Please design the cap that thumb and fingers use on a hand pipette. The thumb presses it with up to 35 N; gloved fingers turn it with up to 60 N·mm.

It fits over an acetal stem. Take the stem's top face as datum:
- The top is a ring about 10.8 mm across, with a slot 1.7 mm wide and 3.2 mm deep right across it.
- A flange 16.1 mm across lies between 4.6 and 6.0 mm below the datum. Its upper edge is bevelled: 15.1 mm across at the top, full width from 5.4 mm below the datum.
- Under the flange a 15.3 mm step continues to 7.0 mm below. From there the stem is 11 mm across.

The cap must go on by hand force from above, stay on, and turn the stem without noticeable slack. It is wiped with 70% ethanol. Nothing limits its outside except comfort. We need 30,000 a year.

Thumb load and turning torque take separate paths, so neither works on the snap. The 2 mm roof rests on the stem's top. A rib 1.6 mm thick and 3 mm deep enters the slot with 0.05 mm a side and stays 0.2 mm off its floor.

A bead inside the skirt, 15.4 mm across, holds the cap under the 16.1 mm flange. It stretches 16.1 / 15.4, about 4.5%, which polypropylene bears both on assembly and when stripped off the mould core. A square upper face would catch on the core and shear instead of riding off, so that face slopes at 45°, from 15.4 mm across at 0.45 mm above the cap's foot to 16.1 mm across at 0.8 mm. The lead-in below it stands at only 29° to the axis, so the cap still comes off harder than it goes on. The bead's upper edge lies 0.2 mm below the flange, so it clicks in despite moulding scatter.

Outside are ten facets, 20.6 mm across corners. At that size 60 N·mm asks only about 3 N each from thumb and finger. The cap is 9 mm high, and its top edge is rounded at 3.5 mm for the thumb. Polypropylene also stands the ethanol. With the bead sloped so, one injection moulding in a two-plate mould gives all of this, with 1° of draft outside.

The model, in CadQuery:

```python
"""Knob cap. Z = 0 is its open foot; the stem's top face, the brief's datum, is at Z = 7."""

import cadquery as cq

STEM_D = 11
KNOB_D = 20.6
KNOB_H = 9
KNOB_R = 3.5
KNOB_FACETS = 10
KNOB_TURN = 9
FLANGE_D, FLANGE_T, LIP, BEAD, CAP_WALL, DRIVE_RIB = 16.1, 2.4, 0.8, 0.35, 2, (1.6, 3)

r, room, ceiling = KNOB_D / 2 + 0.1, FLANGE_D / 2, KNOB_H - CAP_WALL

envelope = cq.Workplane("XY").circle(r).extrude(KNOB_H).edges(">Z").fillet(KNOB_R)
cap = (
    cq.Workplane("XY")
    .polygon(KNOB_FACETS, KNOB_D)
    .extrude(KNOB_H, taper=1)
    .rotate((0, 0, 0), (0, 0, 1), KNOB_TURN)
    .intersect(envelope)
)

# hollow with its snap bead, sloped at 45° above to ride off the core, and the rib that drives the stem
hollow = (
    cq.Workplane("XZ")
    .polyline([(0, 0), (room - 0.1, 0), (room - BEAD, LIP - BEAD), (room, LIP),
               (room, FLANGE_T + 0.2), (room - 0.3, ceiling), (0, ceiling)])
    .close()
    .revolve(360, (0, 0, 0), (0, 1, 0))
    .edges(">Z")
    .fillet(1.5)
)
rib = (
    cq.Workplane("XY", origin=(0, 0, ceiling - DRIVE_RIB[1]))
    .box(DRIVE_RIB[0], STEM_D + 1, DRIVE_RIB[1], centered=(True, True, False))
)

result = cap.cut(hollow).union(rib)
```
